A micro servo lies in the body of a robot pet with its shaft forward and turns the head. This part holds it to the body.

Datum: midway between two posts, at the level of their tops; x rearward, y across, z up.
- The posts stand at y = ±20 and take 2 mm thread-forming screws from above.
- The servo's shaft runs along x at y = -5.3, 7.1 mm below the datum. Its case is 22.8 mm wide in y and 12.2 mm high, centred on y = 0.
- Its ears are 2.5 mm thick, from x = -1.25 to 1.25, with holes for 2 mm screws at y = ±13.9. The screws come from the rear.
- A circuit board lies 5.9 mm above the datum. Solder pins reach 1.8 mm below it at x = -1.35, between y = -14.3 and 5.7.
- The drive slips at 0.25 N m.
- 10,000 a year, indoors.

The servo hangs below the posts' tops, so the part is a bridge over it with two legs down to the ears. Slipping at 0.25 N m, the drive loads each ear screw with 0.25 / 0.0278 = 9 N. ABS carries that easily, and moulding forms bridge, legs and screw holes in one shot.

The legs stand ahead of the ears and are 6 mm long in x, which gives an 8 mm screw 5.5 mm of thread behind a 2.5 mm ear. They are 4.2 mm wide at their ends, so they pass the case with 0.3 mm or more to spare.

The bridge is a shallow tray, 47.5 × 11 mm, with a 2 mm floor and a 3 mm rim. The rim stiffens it, while the board's solder pins dip into the hollow without touching. At 5 mm in all, it stays 0.9 mm under the board. A slide in the tool forms the legs' rear faces and their pilot holes.

The model, in CadQuery:

```python
"""Servo mount. A bridge over the twist servo, whose ears are screwed to its two legs."""

import math
import cadquery as cq


def tan(angle): return math.tan(math.radians(angle))


WALL = 2
RIB = 1.2
DRAFT = 0.6
PILOT_D = 1.6
PILOT_DEEP = 7.5
CLEAR_D = 2.4
SERVO_W = 12.2
EAR_PITCH = 27.8
EAR_T = 2.5
SADDLE_Z = SERVO_W / 2 + 1
MOUNT_L, MOUNT_W, LEG_L, LEG_W, LEG_PAST = 47.5, 11, 6, 4.2, 3
CLAMP_SPAN, CLAMP_W, CLAMP_RIM = 40, 9, 3

LEG_SPOTS = [(side * EAR_PITCH / 2, -SADDLE_Z) for side in (-1, 1)]
MOUNT_X = (MOUNT_W - EAR_T) / 2 - LEG_L - 0.3


def pilot(y, z):
    """Cored hole for a thread-forming screw, along -x from the ear's face."""
    return cq.Solid.makeCone(
        PILOT_D / 2 + PILOT_DEEP * tan(DRAFT) / 2,
        PILOT_D / 2 - PILOT_DEEP * tan(DRAFT) / 2,
        PILOT_DEEP,
        cq.Vector(-EAR_T / 2, y, z),
        cq.Vector(-1, 0, 0),
    )


def leg(y, z):
    """A leg drafted along z on three sides, upright where the ear sits."""
    high = LEG_PAST - z
    x0, x1 = -EAR_T / 2 - LEG_L, -EAR_T / 2
    wires = []
    for level, g in [(0, high * tan(DRAFT)), (-high, 0)]:
        y0, y1 = y - LEG_W / 2 - g, y + LEG_W / 2 + g
        corners = [(x0 - g, y0), (x1, y0), (x1, y1), (x0 - g, y1)]
        wires.append(cq.Wire.makePolygon([cq.Vector(px, py, level) for px, py in corners], close=True))
    return cq.Solid.makeLoft(wires, True)


def rounded(width, length, radius):
    return cq.Sketch().rect(width, length).vertices().fillet(radius)


mount = (
    cq.Workplane("XY", origin=(MOUNT_X, 0, 0))
    .placeSketch(rounded(MOUNT_W, MOUNT_L, CLAMP_W / 2))
    .extrude(WALL + CLAMP_RIM, taper=1)
)
pocket = (
    cq.Workplane("XY", origin=(MOUNT_X, 0, WALL))
    .placeSketch(rounded(MOUNT_W - 2 * RIB - 0.2, MOUNT_L - 2 * RIB - 0.2, CLAMP_W / 2 - RIB))
    .extrude(CLAMP_RIM, taper=-1)
)
holes = (
    cq.Workplane("XY")
    .rarray(1, CLAMP_SPAN, 1, 2)
    .circle(CLEAR_D / 2)
    .extrude(WALL + CLAMP_RIM)
)
mount = mount.cut(pocket).cut(holes)

for y, z in LEG_SPOTS:
    mount = mount.union(cq.Workplane(obj=leg(y, z)))
for y, z in LEG_SPOTS:
    mount = mount.cut(cq.Workplane(obj=pilot(y, z)))

result = mount
```
